Design the stiff inside of a dish wand's tail cap. The user turns the cap to refill the handle, and hangs the wand by a hole through it.

Take the core's front end as datum. It fits on a copolyester plug with an oval spigot, 25.2 × 20.8 mm, 5 mm long, narrowing by 1° a side, that stands on a flat rim of 31.4 × 27 mm. Round the rim, on an oval of 27.2 × 22.8 mm, runs a ridge for ultrasonic welding, 0.35 mm high; the core's front end rests on it until it melts. A soft skin will later cover the core's outside and line the hole. With that skin, the cap may be 32 × 27.6 mm in section and 55 mm long, and the hole, running through the lower height, must pass a 6 mm hook.

The full, wet wand hangs with about 3 N. The cap should be light. Water, soap and 70 °C in the dishwasher. 500,000 a year are needed.

It has to join a copolyester plug for good, so I mould it in copolyester and weld it on. The core is a shell with 1.8 mm walls, 29 × 24.6 mm outside, which leaves 1.5 mm for the skin. Its open front takes the spigot with 0.1 mm a side.

The hanging hole is 10 mm across at its waist and flares at both ends, with its own wall round it; a 1 mm lining still leaves 8 mm for the hook. The hollow is formed by a side core that forks round this hole. The fork can't reach behind it, so the tip there is solid. Two narrow slots from each side, 1.2 mm wide, thin it out and give the skin something to grip. The tip stays thick in places and may sink, but the skin hides it.

Everywhere else the outside is closed, so the second shot can't run into the hollow.

The model, in CadQuery:

```python
"""Cap core. x runs along its axis to the tail; its front end lies at x = 1.55, past the plug's rim (1.2) and weld ridge (0.35)."""

from math import radians, tan
import cadquery as cq

DRAFT = 1
RIDGE_H = 0.35
TAIL_W, TAIL_H = 16, 13.8
CAP_L, CAP_END, RIM_T, SKIN_T = 51.5, 21, 1.2, 1.5
EYE_X, EYE_D, EYE_FLARE_D, EYE_FLARE_Z = 31, 8, 18.5, 7.5
CORE_T, EYE_SKIN_T, HOLLOW_L, SLOT_W, SLOT_PITCH = 1.8, 1, 43.5, 1.2, 5
CORE_X = RIM_T + RIDGE_H


def cap_form(inset=0):
    h = TAIL_H - inset
    form = (
        cq.Workplane("XZ")
        .lineTo(0, -h)
        .lineTo(CAP_L - CAP_END, -h)
        .ellipseArc(CAP_END - inset, h, 270, 360)
        .close()
        .revolve(360, (0, 0, 0), (1, 0, 0))
    )
    widen = cq.Matrix([[1, 0, 0, 0], [0, (TAIL_W - inset) / h, 0, 0], [0, 0, 1, 0]])
    return cq.Workplane(obj=form.val().transformGeometry(widen))


def eye_side(grow):
    """One side of the hanging hole, which flares at both ends: radius, z."""
    waist, top = EYE_D / 2 + grow, TAIL_H + 0.5
    half = [(waist + 0.2, EYE_FLARE_Z), (EYE_FLARE_D / 2 + grow, top), (0, top)]
    return [*[(r, -z) for r, z in half[::-1]], (waist, 0), *half]


def eye(grow=0):
    return (
        cq.Workplane("XZ")
        .polyline(eye_side(grow))
        .close()
        .revolve(360, (0, 0, 0), (0, 1, 0))
        .rotate((0, 0, 0), (0, 0, 1), 60)
        .translate((EYE_X, 0, 0))
    )


def eye_outline(grow):
    """Both sides of the hanging hole, as one closed outline."""
    side = eye_side(grow)[1:-1]
    return [*side, *[(-r, z) for r, z in side[::-1]]]


def cap_oval(inset, front, back, draft=0):
    """A length of the cap's oval; it narrows toward the tail by the draft."""
    narrowing = (back - front) * tan(radians(draft))
    return (
        cq.Workplane("YZ", origin=(front, 0, 0))
        .ellipse(TAIL_W - inset, TAIL_H - inset)
        .workplane(offset=back - front)
        .ellipse(TAIL_W - inset - narrowing, TAIL_H - inset - narrowing)
        .loft()
    )


def core_room():
    """The core's hollow, which forks round the eye."""
    wall = EYE_SKIN_T + CORE_T
    room = (
        cap_oval(SKIN_T + CORE_T, CORE_X, HOLLOW_L, DRAFT)
        .intersect(cap_form(SKIN_T + CORE_T))
        .cut(eye(wall))
    )
    shadow = (
        cq.Workplane("YZ", origin=(EYE_X - 1, 0, 0))
        .polyline(eye_outline(wall + 0.1))
        .close()
        .workplane(offset=HOLLOW_L + 1 - (EYE_X - 1))
        .polyline(eye_outline(wall + 0.3))
        .close()
        .loft()
    )
    return room.cut(shadow)


def core_form():
    """The core's outside under the skin, not yet hollow; two narrow slots from each side core out its tip and key the skin."""
    slot_x = EYE_X + EYE_D / 2 + EYE_SKIN_T + CORE_T
    widening = 2 * TAIL_H * tan(radians(DRAFT / 2))
    slots = (
        cq.Workplane("XY", origin=(slot_x + CAP_END / 2, SLOT_PITCH / 2, CORE_T / 2))
        .rect(CAP_END, SLOT_W)
        .workplane(offset=TAIL_H)
        .rect(CAP_END + widening, SLOT_W + widening)
        .loft()
        .mirror("XZ", union=True)
        .mirror("XY", union=True)
    )
    rim = cq.Workplane("XY").box(2 * CORE_X, 2 * TAIL_W, 2 * TAIL_W)
    return cap_form(SKIN_T).cut(rim).cut(eye(EYE_SKIN_T)).cut(slots)


result = core_form().cut(core_room())
```
